- Outer half of a toy robot's right leg. The leg swings 10 degrees each way at the hip, while the foot stays flat.
- Datum: hip height on the torso's seam; X backward, Y up, Z outward from the leg's parting.
- Hip pin: at (14, 0), about 12.5 mm across at Z 1, tapering 0.6 degrees a side, ending at Z 8.
- Foot: turns about (14, -124), in a bore of about 9.25 mm; its side face is at Z 33.7.
- Inner half: screw bosses for 2.6 mm screws at (4.5, -12), (10, -21), (9, -51), (14, -124).
- Leg bar, which keeps the foot flat: about 7 mm wide, runs down inside the leg at X -4, from Z -5 to -1.4; the screw head on its upper end, at (-4, 0), reaches Z 1.8.
- Blue caps with 6.4 mm pegs, 5 mm long (the ankle's 3 mm), pressed in and removable: thigh at (2, -2) and (2, -29), on the plane Z = 15.6 - 0.185 Y; knee at (9, -51), Z 22; ankle at (14, -124) and (26.5, -130.6), Z 36.7.
- Load: the robot's whole weight, 8.7 N, on one leg.
- No screw heads in sight. 100,000 a year.

Both pivots and four screws have to fit in one hollow, visible shell, so it is injection moulded in ABS with 1.8 mm walls and drawn outward from the parting.

At the hip a boss carries a bore 0.2 mm wider than the pin and tapered with it, from Z 1 to 8.5, with a chamfer where the pin enters. Bearing on 7 mm of it, 8.7 N makes only 8.7 / (12.5 × 7) = 0.1 MPa.

At the ankle one boss does two jobs: the lowest screw goes through it, and the foot turns on it. It is about 9.1 mm across where it passes the foot's bore, which leaves nearly 0.2 mm to run in.

The caps hide the screws. The knee cap's peg and one of the ankle cap's plug the screw wells, which widen to 6.4 mm at the mouth, and the thigh plate covers the other two.

Below the shin the skin is cut away round the instep, so the foot can tilt as the leg swings.

CAD program (build123d, mm):

```python
"""Right leg outer. Drawn with Z outward; the last line mirrors it, so the finished solid lies on the -Z side."""

from bisect import bisect
from cmath import phase
from functools import cache
from itertools import accumulate, pairwise
from math import copysign, cos, degrees, dist, hypot, pi, radians, sin, sqrt, tan
from build123d import *

WALL = 1.8
RIB = 1.2
DRAFT = 0.6  # ribs, bosses and bores
SHELL_DRAFT = 1.5
SHUT_DRAFT = 3  # edges of the windows in a rim, where cavity and core shut on each other
FRONT = 1
OUTER, INNER = 1, -1
SEAM_DEPTH, SEAM_WIDTH = 0.45, 0.8  # engraved panel lines
SCREW = dict(d=2.6, length=8, head=4.9, pilot=2.1, clear=2.8, boss=5.4, well=5.6, floor=3)  # shells
PC_PILOT = 0.85  # of the screw, so that polycarbonate bosses don't crack
SPIGOT, LEAD_IN = 1, 0.4  # a screw boss enters the other half by this, and has this chamfer
LEG_X = 47
HIP = (14, 0)  # behind the torso's seam
ANKLE = (HIP[0], -124)  # plumb under the hip, so that both feet stay on the floor in a stride
LEG_SWING = 10
HIP_PIN_D = 13
BAR_PIN_D = 7.5
BAR_OFFSET = 18
ROCKER_OFFSET = 27
BAR_TOP, ROCKER_Z = (HIP[0] - BAR_OFFSET, 0), ROCKER_OFFSET - HIP[0]
HIP_SHOULDER = 25.4
HIP_PIN_END = 55
HIP_BEARINGS = {INNER: -9, OUTER: 1}  # where the journals in the two halves of the thigh end
ROCKER_BALL = 7
ROCKER_THICK = 4
THIGH_PLATE_X, THIGH_PEGS, THIGH_SEAT = 2, (-2, -29), (15.6, -0.185)  # seat: height at the hip, and slope
THIGH_SCREWS = ((4.5, -12), (10, -21))  # under the plate, behind the bar
SHIN_BAND = ((-30, -101), (-16, -101), (-11, -96.5), (0, -94.5), (38, -102), (70, -102), (70, -88), (0, -80), (-30, -83))
KNEE_AT = (9, -51)
KNEE_SEAT = {OUTER: 22, INNER: -23.6}
ANKLE_SEAT, ANKLE_CAP_AT, ANKLE_CAP_TURN = {OUTER: 36.7, INNER: -24.2}, (22, ANKLE[1]), -28
ANKLE_TUBE_D, CAP_PEG_LENGTH = 9, 5


def level(y, x0, x1, front, back, n=2.5, peak=0.5):
    """A section across Y. n: 2 is an ellipse, 4 nearly square, a pair if its two ends differ; peak: where it is highest."""
    return slanted((x0, y), (x1, y), front, back, n, peak)


def slanted(a, b, front, back, n=2.5, peak=0.5):
    """A section on the chord from a to b, which rises by front on the +Z side and by back on the other."""
    return (*a, *b, front, back, *(n if isinstance(n, tuple) else (n, n)), peak)


def chord(row):
    """A section's ends, the direction between them, and the direction in which the loft runs on."""
    a, b = complex(*row[:2]), complex(*row[2:4])
    return a, b, (b - a) / abs(b - a), (b - a) / abs(b - a) * 1j


def moved_in(row, at_a, at_b, front, back, along=0.0):
    a, b, across, on = chord(row)
    a, b = a + across * at_a + on * along, b - across * at_b + on * along
    return (a.real, a.imag, b.real, b.imag, row[4] - front, row[5] - back, *row[6:])


def rounded_end(row, depth, kind):
    """Sections that close an end over depth: a "dome", or a flat with an "edge" of that radius."""
    a, b, _, _ = chord(row)
    sizes = (abs(b - a) * row[8], abs(b - a) * (1 - row[8]), row[4], row[5]) if kind == "dome" else (abs(depth),) * 4
    return [moved_in(row, *(s * (1 - f) for s in sizes), depth * (1 - sqrt(1 - f * f))) for f in (0.16, 0.3, 0.45, 0.6, 0.75, 0.87, 0.95, 1)]


def spaced(rows, step):
    """Sections at even steps, on curves that pass through the given ones and never overshoot them."""
    gaps = [max(dist(a[:2], b[:2]), dist(a[2:4], b[2:4]), hypot(dist(a[:4], b[:4]) / 2, max(abs(a[4] - b[4]), abs(a[5] - b[5]))))
            for a, b in pairwise(rows)]
    rates = [[(v - u) / h for u, v in zip(a, b)] for (a, b), h in zip(pairwise(rows), gaps)]
    slopes = [rates[0], *([2 * p * q / (p + q) if p * q > 0 else 0 for p, q in zip(a, b)] for a, b in pairwise(rates)), rates[-1]]
    run, count, out = [0, *accumulate(gaps)], max(round(sum(gaps) / step), 8), []
    for i in range(count + 1):
        k = min(bisect(run, run[-1] * i / count) - 1, len(gaps) - 1)
        t, h = (run[-1] * i / count - run[k]) / gaps[k], gaps[k]
        out.append(tuple((1 + 2 * t) * (1 - t) ** 2 * a + t * (1 - t) ** 2 * h * p + t * t * (3 - 2 * t) * b + t * t * (t - 1) * h * q
                         for a, b, p, q in zip(rows[k], rows[k + 1], slopes[k], slopes[k + 1])))
    return out


def offset_rows(rows, wall, ends):
    """The sections of the surface that lies one wall inside, or outside if wall is negative."""
    out, way, chords = [], copysign(1, wall), [chord(r) for r in rows]
    crowns = [a + (b - a) * r[8] for (a, b, _, _), r in zip(chords, rows)]
    for k, (row, (a, b, across, _)) in enumerate(zip(rows, chords)):
        if any(end != "open" and abs(((crowns[k] - tip) / chords[i][2]).imag) < wall for end, tip, i in zip(ends, (crowns[0], crowns[-1]), (0, -1))):
            continue
        near = range(max(k - 200, 0), min(k + 200, len(rows)))
        rails = ([(chords[j][0] - a) / across for j in near], [(b - chords[j][1]) / across for j in near],
                 *([complex(row[i] - rows[j][i], ((crowns[j] - crowns[k]) / across).imag) for j in near] for i in (4, 5)))
        out.append(moved_in(row, *(way * max(way * p.real + sqrt(wall ** 2 - p.imag ** 2) for p in rail if abs(p.imag) < abs(wall))
                                   for rail in rails)))
    out = [r for r in out if min(r[4], r[5], dist(r[:2], r[2:4]) / 2) > 1.5]
    return [moved_in(out[0], 0, 0, 0, 0, -1)] * (ends[0] == "open") + out + [moved_in(out[-1], 0, 0, 0, 0, 1)] * (ends[1] == "open")


def arch(row, side, lean, tilt):
    """Half of a section. Its flanks lean in by lean and its plane by tilt, for draft."""
    a, b, across, on = chord(row)
    high, width, fine = row[4 if side > 0 else 5], abs(b - a), []
    for k in range(401):
        turn, end = k * pi / 400, k > 200
        rise = abs(sin(turn)) ** (2 / row[6 + end]) if 0 < k < 400 else 0
        half = width * (1 - row[8] if end else row[8])
        spot = a + across * (width * row[8] - (half - min(lean * high, half / 2) * rise) * copysign(abs(cos(turn)) ** (2 / row[6 + end]),
                cos(turn))) + on * tilt * high * rise
        fine.append((spot.real, spot.imag, side * high * rise))
    run, count = [0, *accumulate(dist(p, q) for p, q in pairwise(fine))], 16
    marks = [(bisect(run, s := run[-1] * k / count) - 1, s) for k in range(1, count)]
    points = [fine[0], *(tuple(u + (v - u) * (s - run[i]) / (run[i + 1] - run[i]) for u, v in zip(fine[i], fine[i + 1])) for i, s in marks), fine[-1]]
    ways = [(across * lean + on * tilt * way, side * way) for way in (1, -1)]
    return Edge.make_spline(points, [Vector(w.real, w.imag, z).normalized() * (run[-1] / count) for w, z in ways], parameters=list(range(count + 1)),
                            scale=False)


@cache
def body(rows, side, wall=0.0, ends=(None, None), step=4.0):
    """The half of a sculpted body on one side of the parting; with wall, the room inside it. An end is square (None), "open", or (depth, kind)."""
    first, last = (rounded_end(r, way * e[0], e[1]) if isinstance(e, tuple) else [r] for r, e, way in zip((rows[0], rows[-1]), ends, (1, -1)))
    rows = spaced([*first, *rows[1:-1], *last[::-1]], 0.1 if wall else 0.5)
    rows = spaced(offset_rows(rows, wall, ends) if wall else rows, step)
    slope, arches = tan(radians(SHELL_DRAFT)), []
    for k, row in enumerate(rows):
        before, after = rows[max(k - 1, 0)], rows[min(k + 1, len(rows) - 1)]
        steep = max(abs(run := (complex(*after[i:i + 2]) - complex(*before[i:i + 2])) / chord(row)[2]) / max(abs(run.imag), 1e-6) for i in (0, 2))
        arches.append(arch(row, side, slope * min(steep, 3), slope * (1 - 2 * k / (len(rows) - 1)) * 0.6))
    face = Shell.make_loft([Wire([a]) for a in arches]).face()
    rails, tips = ([e for e in face.edges() if (abs((e @ 0.5).Z) < 1e-3) == flat] for flat in (True, False))
    chords = [Edge.make_line(e @ 0, e @ 1) for e in tips]
    solid = Solid(Shell([face, Face(Wire(rails + chords)), *(Face(Wire([e, c])) for e, c in zip(tips, chords))]))
    return solid if solid.volume > 0 else Solid(solid.wrapped.Reversed())


def outline(points, z=0.0, inset=0.0, least=0.15):
    """A closed outline through corners (x, y) or (x, y, radius), drawn in by inset; no radius shrinks under least."""
    spots = [complex(*p[:2]) for p in points]
    hand = copysign(1, sum((a.conjugate() * b).imag for a, b in zip(spots, spots[1:] + spots[:1])))
    corners = []
    for k, here in enumerate(spots):
        come, go = here - spots[k - 1], spots[(k + 1) % len(spots)] - here
        come, go = come / abs(come), go / abs(go)
        turn = phase(go / come)
        here += (come + go) * 1j * hand * inset / (1 + cos(turn))
        radius = max(points[k][2] - inset * hand * copysign(1, turn), least) if len(points[k]) > 2 else 0
        back = radius * abs(tan(turn / 2))
        corners.append((here - come * back, here + (go - come) / abs(go - come) * radius * (1 / cos(turn / 2) - 1),
                        here + go * back) if radius else (here,))
    corners = [[Vector(p.real, p.imag, z) for p in corner] for corner in corners]
    edges = [[Edge.make_three_point_arc(*a)] if len(a) > 1 else [] for a in corners]
    return Wire([e for arc, a, b in zip(edges, corners, corners[1:] + corners[:1]) for e in (*arc, Edge.make_line(a[-1], b[0]))])


def prism(points, z0, z1, draft=DRAFT, inset=0.0):
    """An outline extruded from z0 to z1, shrinking by draft on its way."""
    return Solid.make_loft([outline(points, z0, inset), outline(points, z1, inset + abs(z1 - z0) * tan(radians(draft)))], ruled=True)


def post(at, d, z0, z1, draft=DRAFT):
    """A round post or pin of diameter d at z0, shrinking by draft toward z1."""
    plane, length = Plane((*at, z0), x_dir=(0.6, 0.8, 0), z_dir=(0, 0, z1 - z0)), abs(z1 - z0)
    return Solid.make_cone(d / 2, d / 2 - length * tan(radians(draft)), length, plane) if draft else Solid.make_cylinder(d / 2, length, plane)


def rib(a, b, tip, root, thick=RIB):
    """A straight rib from a to b, which thickens from its tip to its root."""
    a, b = complex(*a), complex(*b)
    side = (b - a) / abs(b - a) * 0.5j * thick
    return prism([(p.real, p.imag) for p in (a - side, b - side, b + side, a + side)], tip, root, -DRAFT)


def turned(profile):
    """A profile of (z, radius) or (z, radius, corner radius), turned about Z."""
    return Solid.revolve(Face(Plane(origin=(0, 0, 0), x_dir=(0, 0, 1), z_dir=(0.8, -0.6, 0)) * outline(profile)), 360, Axis.Z)


def box_corners(x0, x1, y0, y1, radius=0):
    return [(x, y, radius) if radius else (x, y) for x, y in ((x0, y0), (x1, y0), (x1, y1), (x0, y1))]


def both_sides(points):
    """An outline that is symmetric about Y, from the corners of its +X half."""
    return [*points, *((-p[0], *p[1:]) for p in points[::-1] if p[0])]


def polar(radius, angle, about=(0, 0)):
    return about[0] + radius * cos(radians(angle)), about[1] + radius * sin(radians(angle))


def box_about(at, wide, high, radius=0):
    return box_corners(at[0] - wide / 2, at[0] + wide / 2, at[1] - high / 2, at[1] + high / 2, radius)


def height(solid, at):
    """How far a half body rises from the parting at a place."""
    return max((point.Z for point, _ in solid.find_intersection_points(Axis((*at, 0), (0, 0, 1)))), key=abs)


def seam_lines(lines, inside, z0, z1):
    """Engraved panel lines along strips (a, b), down to the surface inside."""
    return [cut for a, b in lines for cut in (rib(a, b, z0, z1, SEAM_WIDTH - 0.3) - inside).solids()]


def outward(side):
    """Turns over what is drawn for the left, or for the +Z side."""
    return Rot(90 - 90 * side, 0, 0)


def pilot_bosses(spots, side, size=SCREW, length=45):
    radius = size["boss"] / 2
    boss = turned([(-SPIGOT, 0), (-SPIGOT, radius - LEAD_IN), (LEAD_IN - SPIGOT, radius), (length, radius + taper(length + SPIGOT - LEAD_IN) / 2), (length, 0)])
    return [Pos(*at) * outward(side) * boss for at in spots]


def spigots(spots, side, size=SCREW):
    """The tips of the pilot bosses that stand out of their half."""
    return pilot_bosses([at for at in spots if len(at) == 2], side, size, 0)


def pilot_holes(spots, side, depths, size=SCREW, in_pc=False):
    return [post(at[:2], PC_PILOT * size["d"] if in_pc else size["pilot"], Pos(*at).position.Z - SPIGOT * side, abs(depth) * side)
            for at, depth in zip(spots, depths)]


def to_wall(room, spots):
    """How deep holes go that leave only the wall under them."""
    return [abs(height(room, at[:2])) - 0.4 for at in spots]


def well_bosses(spots, side, size=SCREW, draft=DRAFT):
    return [Pos(*at) * post((0, 0), size["well"] + 2.6, -0.5 * side, 55 * side, -draft) for at in spots]


def wells(spots, side, size=SCREW):
    """For each screw: the seat of the other half's spigot, the clearance hole, and the well that takes head and driver."""
    return [Pos(*at) * tool for at in spots for tool in (post((0, 0), size["boss"] + 0.2, -0.5 * side, SPIGOT * side),
                                                         post((0, 0), size["clear"], SPIGOT * side, size["floor"] * side, 0),
                                                         post((0, 0), size["well"], size["floor"] * side, 60 * side, -DRAFT))]


def taper(length):
    """What draft takes off a diameter over a length."""
    return 2 * length * tan(radians(DRAFT))


def socket(at, d, mouth, depth, side=FRONT):
    """The hole for a peg: it has diameter d at its mouth, and opens toward side."""
    return post(at, d - taper(depth), mouth - side * depth, mouth + side * 6, -DRAFT)


THIGH = (level(-56, -22, 25, 21.5, 23, 3), level(-42, -24, 26, 21.7, 23.4, 3), level(-27, -23.5, 25, 20.3, 23.4, 3.1),
         level(-21, -23, 24.5, 19.2, 23, 3.2),
         level(-16, -22.5, 24, 18.3, 20.7, 3.5), level(0, -21.5, 22.5, 15.3, 20.7, 3.8), level(15.5, -20.5, 22, 13.2, 20.7, 3.8))
SHIN = (level(-141, -12, 57, 36.5, 24, 3.5), level(-118, -12.5, 57, 36.5, 24, 3.5), level(-102, -13, 54, 35, 23, 3.3),
        level(-87, -14, 44, 28.5, 21, 3),
        level(-74, -17, 33, 21.5, 20.5, 3), level(-62, -19.5, 25.5, 19.5, 20.7, 3), level(-47, -14, 17, 14, 15.5, 3))
SKIRT = ((-25, -105.7), (-6.4, -110, 11), (5, -118.5, 5), (7.4, -138.2, 12), (36.6, -138.2, 12), (39, -118.5, 5), (48.4, -113, 11), (70, -107.5),
         (70, -150), (-25, -150))  # what is open below the shin
HIP_MOUTH = HIP_SHOULDER + 0.2 - LEG_X
THIGH_ENDS = ((4, "edge"), (8, "edge"))
THIGH_SPOTS = tuple((THIGH_PLATE_X, y) for y in THIGH_PEGS)
LEG_SCREWS = (*THIGH_SCREWS, KNEE_AT, ANKLE)
THIGH_PLATE = both_sides([(6, -37, 3), (14.5, -25, 5), (13.5, 6, 4), (9, 9.5, 3)])
CAP_PEG_D = SCREW["well"] + 0.8
ANKLE_PEG_R = ANKLE_CAP_AT[0] - ANKLE[0]  # one of the ankle cap's two pegs plugs the ankle's screw well


def thigh_seat(proud=0.0):
    """The slanted plane on which the thigh plate lies."""
    return Plane((0, 0, THIGH_SEAT[0] + proud), x_dir=(1, 0, 0), z_dir=(0, -THIGH_SEAT[1], 1))


def leg_opening(side):
    return prism(SKIRT, -0.5 * side, 45 * side, -SHUT_DRAFT)


def cap_seats(side):
    """Where the blue caps are pressed in: place and height."""
    return [*(((x, y), THIGH_SEAT[0] + THIGH_SEAT[1] * y) for x, y in THIGH_SPOTS if side == OUTER), (KNEE_AT, KNEE_SEAT[side]),
            (ANKLE, ANKLE_SEAT[side])]


def leg_skin(side):
    band = prism(SHIN_BAND, 0, 45 * side) & body(SHIN, side, -0.9, ("open", None))
    with BuildPart() as shin:
        add(body(SHIN, side, 0, ("open", None)))
        add(seam_lines([((-30, -70), (50, -70))], body(SHIN, side, SEAM_DEPTH, ("open", None)), -0.5 * side, 40 * side), mode=Mode.SUBTRACT)
        add(band)
        add(prism(box_corners(-15, -11.5, -108.3, -102, 1), 0, 16 if side == OUTER else -4.5, 2))  # tongue over the instep
    with BuildPart() as skin:
        add(body(THIGH, side, 0, THIGH_ENDS, 3))
        add(seam_lines([((-30, y), (-19, y)) for y in (-25, -38)], body(THIGH, side, SEAM_DEPTH, THIGH_ENDS, 3), -0.5 * side, 30 * side),
            mode=Mode.SUBTRACT)
        add(shin.part)
        add([post(KNEE_AT, 13, 16 * side, KNEE_SEAT[side], 3), post(ANKLE_CAP_AT, 25, ANKLE_SEAT[side] - 2 * side, ANKLE_SEAT[side], 3)])
        if side == OUTER:
            add((Pos(THIGH_PLATE_X, 0) * prism(THIGH_PLATE, 8, 30, 1, 0.3)).split(thigh_seat(), Keep.BOTTOM))
        else:
            add(post(HIP, HIP_PIN_D + 3.5, -3, HIP_MOUTH, 0.5))  # hip journal
    return skin.part


def pin_bore(d, z):
    """The running bore for one of the hip's pins, at a height in the leg."""
    return d + 0.2 - taper(LEG_X + z - HIP_SHOULDER)


def bar_slot(wide):
    """The arc in which the bar's pin runs: its ends stop the leg's swing."""
    swing = LEG_SWING - degrees(0.09 / BAR_OFFSET)  # the pin's play makes up the rest
    with BuildSketch() as slot:
        SlotArc(Edge.make_three_point_arc(*(polar(BAR_OFFSET, 180 + a, HIP) for a in (-swing, 0, swing))), wide)
    return slot.face()


def rocker_slot():
    return prism(box_about((-ROCKER_Z, 0), ROCKER_THICK + 2.2, ROCKER_BALL + 0.15, 0.5), -14.5, -30, -DRAFT)


def hip_journal(side):
    """The bore in which a half of the thigh runs on the hip pin, and the chamfer at the mouth that the pin enters"""
    mouth, end = (HIP_BEARINGS[OUTER], HIP_PIN_END + 0.5 - LEG_X) if side == OUTER else (HIP_MOUTH, HIP_BEARINGS[INNER] + 1)
    radius = lambda z: pin_bore(HIP_PIN_D, z) / 2
    return Pos(*HIP) * turned([(mouth, 0), (mouth, radius(mouth) + LEAD_IN), (mouth + LEAD_IN, radius(mouth + LEAD_IN)), (end, radius(end)), (end, 0)])


@cache
def leg_half(side):
    hollow = body(THIGH, side, WALL, THIGH_ENDS, 3).fuse(body(SHIN, side, WALL, ("open", "open")))
    cups = [post(at, CAP_PEG_D + 2.6, seat - side * (CAP_PEG_LENGTH + 2), 45 * side, -DRAFT) for at, seat in cap_seats(side)[:-1]]
    second_peg = polar(ANKLE_PEG_R, 2 * ANKLE_CAP_TURN, ANKLE_CAP_AT), ANKLE_SEAT[side]
    if side == OUTER:
        journal = post(HIP, HIP_PIN_D + 3, HIP_BEARINGS[side], 20, -DRAFT) - post(HIP, HIP_PIN_D - 0.8, HIP_BEARINGS[side], 20)
        inside = [*well_bosses(LEG_SCREWS, side, draft=0.8), journal]  # the ankle's boss grows into its journal
    else:
        inside = [*pilot_bosses(LEG_SCREWS, side), post(ANKLE, ANKLE_TUBE_D, ANKLE_SEAT[side] + 9, -45, -DRAFT),
                  post(HIP, HIP_PIN_D + 3.8, HIP_BEARINGS[side], -30, -DRAFT), prism(box_about(BAR_TOP, 11.4, 17.6, 5), -15.4, -30, -DRAFT),
                  prism(box_about((-ROCKER_Z, 0), ROCKER_THICK + 6, ROCKER_BALL + 4, 2), -15.4, -30, -DRAFT)]
    with BuildPart() as room:
        add(hollow)
        add([*inside, *cups], mode=Mode.SUBTRACT)
    with BuildPart() as half:
        add(leg_skin(side))
        add(room.part, mode=Mode.SUBTRACT)
        add([leg_opening(side), hip_journal(side)], mode=Mode.SUBTRACT)
        if side == OUTER:
            add(wells(LEG_SCREWS, side), mode=Mode.SUBTRACT)
        else:
            add(spigots(LEG_SCREWS, side))
            add([*pilot_holes(LEG_SCREWS, side, (*to_wall(hollow, THIGH_SCREWS), 16.5, 17)), rocker_slot()], mode=Mode.SUBTRACT)
            extrude(Pos(0, 0, -14) * bar_slot(pin_bore(BAR_PIN_D, -14)), amount=16, dir=(0, 0, -1), taper=-DRAFT, mode=Mode.SUBTRACT)
        add([socket(at, CAP_PEG_D, seat, CAP_PEG_LENGTH + 0.4, side) for at, seat in (*cap_seats(side), second_peg)], mode=Mode.SUBTRACT)
    return half.part


result = mirror(leg_half(OUTER), Plane.XY)
```
